To hold a concrete mixer's drum at its set angle, a tooth on the handwheel drops into a slotted plate. It sits between the flanges of a steel channel, 35.4 mm apart inside, with 3 mm inner bend radii and a 3 mm web. From the web's outer face, the plate's surface is 58 mm away. The plate is 4.76 mm thick, with 24 slots, 9 mm wide and 22 mm long radially, centred on a 76 mm radius. The tooth works at 74 mm radius and must stop at a set depth. Pulling the wheel rocks it 7° about a pivot 34 mm from the same web face. The drum puts up to 40 Nm on the lock, in grit and wet cement. One goes in each of 4,000 mixers a year.

40 Nm at 74 mm is 540 N on the side of the tooth. I cut the piece flat from 6.35 mm S235, as a bulkhead 35 mm wide that fills the channel and is welded in; its upper corners are cut off to clear the bends.

The tooth itself is 6.2 mm wide and 5.5 mm long. With the load in the middle of the plate's thickness, bending is 540 × 2.4 × 6 / (6.35 × 6.2²) = 32 MPa. The 2.8 mm of play in the slot lets it drop in past grit, at the price of about 2° of drum movement.

The flanks are square, so the load can't push the tooth out. Small 0.7 mm corners lead it in. The shoulders on both sides land on the plate and set the depth. Rocking lifts the tooth 74 × sin 7° = 9 mm, so it comes clear with 3.5 mm to spare.

The model, in CadQuery:

```python
"""Lock tooth. A bulkhead between the channel's flanges; its tooth has square flanks and a lead-in, and its shoulders rest on the plate.

Drawn tooth up: y runs from the web's outer face toward the plate, so the corners cut for the bends are at the bottom.
"""

import cadquery as cq

HEAVY_T = 3.04
LUG_T = 6.35
BEND_R = 3
EAR_X = 405
TRUNNION_D = 35
LOCK_DISH = 13
SPOKE_X = 476
SPOKE_W = TRUNNION_D + 0.4
TOOTH_W = 6.2
TOOTH_L = 5.5
TOOTH_FOOT = SPOKE_X - EAR_X - LOCK_DISH

half, tip = SPOKE_W / 2 - 0.2, TOOTH_FOOT + TOOTH_L
side = [(half - BEND_R, HEAVY_T), (half, HEAVY_T + BEND_R), (half, TOOTH_FOOT), (TOOTH_W / 2, TOOTH_FOOT),
        (TOOTH_W / 2, tip - 0.7), (TOOTH_W / 2 - 0.7, tip)]
tooth = (
    cq.Workplane("XY")
    .polyline(side + [(-x, y) for x, y in reversed(side)])
    .close()
    .extrude(LUG_T)
)

result = tooth
```
